Space is tightest round this servo gear, which turns at 260 rpm and carries 0.16 N m at stall. Heights run from the deck's ledge. A steel 9-tooth pinion, module 0.25, shift +0.2, pressure angle 25 degrees, drives it at 25:9 from an axis 4.25 mm away, with teeth from 2.2 to 3.9.

On the opposite side, 4.65 mm away, stands the output shaft. It is 2.4 mm thick between heights 2.3 and 3.75, and wider above and below, so the wheel must turn inside that gap. The wheel is fixed to a hardened 9-tooth pinion, module 0.3, shift +0.25, pressure angle 25 degrees, on its own axis. That pinion's upper end, from 2.45 to 3.65, is ground to 3.15 mm over the teeth. Toothed bar can be had to order. One per servo makes 10,000 a year.

The wheel has 25 teeth at module 0.25. A shift of −0.2 balances the pinion's and keeps the tips to 6.6 mm, so the rim passes the output shaft with 0.15 mm to spare. At 1.15 mm thick it also leaves 0.15 mm above and below in the shaft's gap.

At stall the teeth take 0.16 N m / 3.125 mm = 51 N. Hard phosphor bronze suits that load and runs well against the steel pinion. The wheel is turned from toothed bar, so no teeth are cut one by one.

The bore is 2.85 mm and is broached with nine tooth seats for the pinion's ground end, 0.02 mm tight. Over their 0.14 mm depth the seats bear about 80 MPa at stall. The upper mouth of the bore is countersunk.

The model, in build123d:

```python
"""Fourth wheel; z = 0 is its underside, 2.45 mm above the deck's ledge."""

import math
from collections import namedtuple
from build123d import *

Teeth = namedtuple("Teeth", "module count shift tip thinning")
PRESSURE_ANGLE = 25  # gives the 9-tooth pinions thick roots without undercut
FOURTH_WHEEL = Teeth(0.25, 25, -0.2, 6.6, 0.01)
FOURTH_PINION = Teeth(0.3, 9, 0.25, 3.45, 0.01)
PRESS = 0.02
Stub = namedtuple("Stub", "bore d length")
FOURTH_STUB = Stub(2.85, 3.15, 1.2)
WHEEL_SINK, WHEEL_SINK_ANGLE = 0.25, 140
FOURTH_WHEEL_T = 1.15


def polar(radius, angle):
    return radius * math.cos(angle), radius * math.sin(angle)


def toothed(teeth, tight=0):
    """The outline of involute teeth with round roots, one tooth on +x."""
    pressure, pitch_r, step = math.radians(PRESSURE_ANGLE), teeth.module * teeth.count / 2, 2 * math.pi / teeth.count
    base_r, root_r, tip_r = pitch_r * math.cos(pressure), pitch_r - teeth.module * (1.25 - teeth.shift), teeth.tip / 2
    thickness = teeth.module * (math.pi / 2 + 2 * teeth.shift * math.tan(pressure)) - teeth.thinning - tight

    def half_angle(radius):
        roll = math.acos(min(base_r / radius, 1))
        return thickness / (2 * pitch_r) + math.tan(pressure) - pressure - math.tan(roll) + roll

    round_from = root_r * (1 + step / 2 - half_angle(root_r))
    foot_r = max(base_r, round_from)
    flank = [(r, half_angle(r)) for r in (foot_r, (foot_r + tip_r) / 2, tip_r)]
    foot, land = flank[0][1], flank[2][1]
    edges = []
    for middle in (k * step for k in range(teeth.count)):
        for side in (-1, 1):
            edges.append(Edge.make_three_point_arc(*(polar(r, middle + side * a) for r, a in flank)))
            if round_from < foot_r:
                edges.append(Edge.make_line(polar(round_from, middle + side * foot), polar(foot_r, middle + side * foot)))
        edges.append(Edge.make_three_point_arc(*(polar(tip_r, middle + a) for a in (-land, 0, land))))
        edges.append(Edge.make_three_point_arc(polar(round_from, middle + foot), polar(root_r, middle + step / 2), polar(round_from, middle + step - foot)))
    with BuildSketch() as outline:
        make_face(edges)
    return outline.sketch


def toothed_hole(teeth, stub):
    """A wheel's bore, with a tight seat for each tooth of its pinion."""
    with BuildSketch() as hole:
        add(toothed(teeth, PRESS))
        Circle((stub.d - PRESS) / 2, mode=Mode.INTERSECT)
        Circle(stub.bore / 2)
    return hole.sketch


teeth = FOURTH_WHEEL
thickness = FOURTH_WHEEL_T
pinion_teeth = FOURTH_PINION
stub = FOURTH_STUB

with BuildPart() as gear:
    extrude(toothed(teeth), amount=thickness)
    with Locations((0, 0, thickness)):
        CounterSinkHole(stub.bore / 2, stub.bore / 2 + WHEEL_SINK, thickness, WHEEL_SINK_ANGLE)
    extrude(toothed_hole(pinion_teeth, stub), amount=thickness, mode=Mode.SUBTRACT)

result = gear.part
```
